Please design the wheel that drives the rubber belt of a tracked vehicle. The datum is the hub's axis and the belt's middle plane.

The belt has a 60 mm pitch along its steel cords, which lie 16 mm outside its running face; it is 36 mm thick from there to the tread. Its pockets are 30 mm long, 30 mm wide and 19 mm deep. On either side of them run guide lugs, 34 mm apart and 22 mm high. Over the treads, the belt may measure 440 mm across where it wraps the wheel.

The hub has a 179.94 mm spigot and a 240 mm flange, whose face lies 12.7 mm inboard of the middle plane, with eight M12 threads on a 210 mm circle. Torque is 1,500 N m rated and 2,700 N m peak, both ways, at 15 rpm, in grit and paint dust. We need 12 a year.

The belt and the hub leave me the tooth count, the tooth and the plate. Nineteen teeth put the cords on a 363 mm circle and the treads on 403 mm, inside the 440 allowed. The guide lugs' tips then run 143 mm from the axis, 23 mm outside the hub's flange.

A 25.4 mm plate on the flange is centred on the belt and has 2.3 mm to each side of the pocket. The teeth are 17 mm high, 24 mm wide at the root and 10 at the tip, so they enter a 30 mm pocket freely. At peak torque the belt pulls 2,700/0.181 = 14.9 kN. If one tooth took all of it at its tip, its root would see 104 MPa.

Grit makes wear the real load. I use 450 HB plate, which is hard as delivered. It is plasma-cut and drilled, and only the 180 mm seat is milled.

The part in build123d (millimetres):

```python
"""Sprocket. z = 0 is one face of the plate; the belt's middle plane lies at z = 12.7."""

import math
from build123d import *

T25 = 25.4
CLEAR = {3: 3.2, 4: 4.5, 5: 5.5, 6: 6.6, 8: 9, 10: 11, 12: 13.5, 16: 17.5, 20: 22}
BELT_PITCH = 60
CORD = 16  # from the running face to the steel cords
SPROCKET_TEETH = 19
TOOTH_H = 17
TOOTH_ROOT = 24
TOOTH_TIP = 10
SPROCKET_R = SPROCKET_TEETH * BELT_PITCH / math.tau - CORD
HUB_D = 180  # seat on the hub's spigot
HUB_PCD = 210
CUT = Mode.SUBTRACT


def polar(r, angle, centre=(0, 0)):
    return centre[0] + r * math.cos(math.radians(angle)), centre[1] + r * math.sin(math.radians(angle))


def bolt_circle(d, count, centre=(0, 0)):
    return [polar(d / 2, (k + 0.5) * 360 / count, centre) for k in range(count)]


def outline(*points, mode=Mode.ADD):
    turning = sum(a[0] * b[1] - a[1] * b[0] for a, b in zip(points, points[1:] + points[:1]))
    Polygon(*(points if turning > 0 else points[::-1]), align=None, mode=mode)


def holes(points, d, mode=CUT):
    with Locations(*points):
        Circle(d / 2, mode=mode)


with BuildPart() as p:
    with BuildSketch():
        Circle(SPROCKET_R)
        with PolarLocations(SPROCKET_R, SPROCKET_TEETH, start_angle=-90):
            outline((-3, -TOOTH_ROOT / 2), (4, -TOOTH_ROOT / 2), (TOOTH_H, -TOOTH_TIP / 2), (TOOTH_H, TOOTH_TIP / 2), (4, TOOTH_ROOT / 2),
                (-3, TOOTH_ROOT / 2))
        holes([(0, 0)], HUB_D)
        holes(bolt_circle(HUB_PCD, 8), CLEAR[12])
    extrude(amount=T25)

result = p.part
```
